This removable top of an outdoor 25 A fuse presses on the link's contact button and also hangs the fuse from its bracket. Taking the ferrule's 27 mm collar as datum, an M22 × 1.5 neck rises 12 mm from it, threaded from 3 mm up, and the button, 17.5 mm across, has its top at 13 mm; the bracket is 2.5 mm thick and held by an M10 × 20 bolt with a 1.6 mm washer, which is also screwed in without the bracket for packing. Gas can push the button upward with 1.1 kN, rain must not reach it, spanners are used only on a dead bank, and 30,000 a year are made.

Aluminium bar, turned, gives contact, thread and weatherproof body in one piece. It is 27 across like the collar, and 37 long.

The cavity is 12.2 deep against a button top at 13, so the floor lands on the button with a 0.8 seam still open below the rim. All the tightening force then goes through the contact. A relief 3 wide beside the floor lets the thread run out; about 7 mm engages, and 1.1 kN shears it at under 5 MPa.

The bolt enters 18.4 without the bracket and 15.9 with it, so the hole is tapped 20.7 deep. It goes down to 23 with a flat bottom and stays blind, with 1.8 of metal over the cavity, which keeps out rain from above. The point of an ordinary 118° drill is 2.6 long and would break through, so that drill stops at 20, measured without its point, and a flat-bottomed 8.5 cutter takes the hole to 23. Contact grease on floor and thread guards the open seam. The top edge is rounded at 1.5.

CAD program (CadQuery, mm):

```python
"""Cap, drawn upward from its rim, which sits 0.8 above the ferrule's collar. Its floor is the link's contact; floor and thread are coated with contact grease."""

import cadquery as cq

CAP_D, CAP_L, CAP_EDGE = 27, 37, 1.5
SEAM = 0.8
BREAK = 0.3
NECK_D = 22
NECK_L = 12
RECESS_L = 1
RELIEF_L = 3
CAP_RELIEF_D = 22.4
BOLT_D = 10
BOLT_PITCH = 1.5
TAPPED_L, DRILLED_L = 20.7, 23  # the bolt's hole is blind, so that no rain reaches the button
BUTTON_T = 2
CAVITY_L = NECK_L - RECESS_L + BUTTON_T - SEAM

relief = (
    cq.Workplane("XY", origin=(0, 0, CAVITY_L))
    .circle(CAP_RELIEF_D / 2)
    .extrude(-RELIEF_L)
)

cap = (
    cq.Workplane("XY")
    .circle(CAP_D / 2)
    .extrude(CAP_L)
    .faces(">Z").edges().fillet(CAP_EDGE)
    .faces("<Z").edges().chamfer(BREAK)
    .faces("<Z").workplane().hole(NECK_D, CAVITY_L)
    .cut(relief)
    .faces(">Z").workplane().hole(BOLT_D, TAPPED_L)
    .faces(">Z").workplane().hole(BOLT_D - BOLT_PITCH, DRILLED_L)
)

result = cap
```
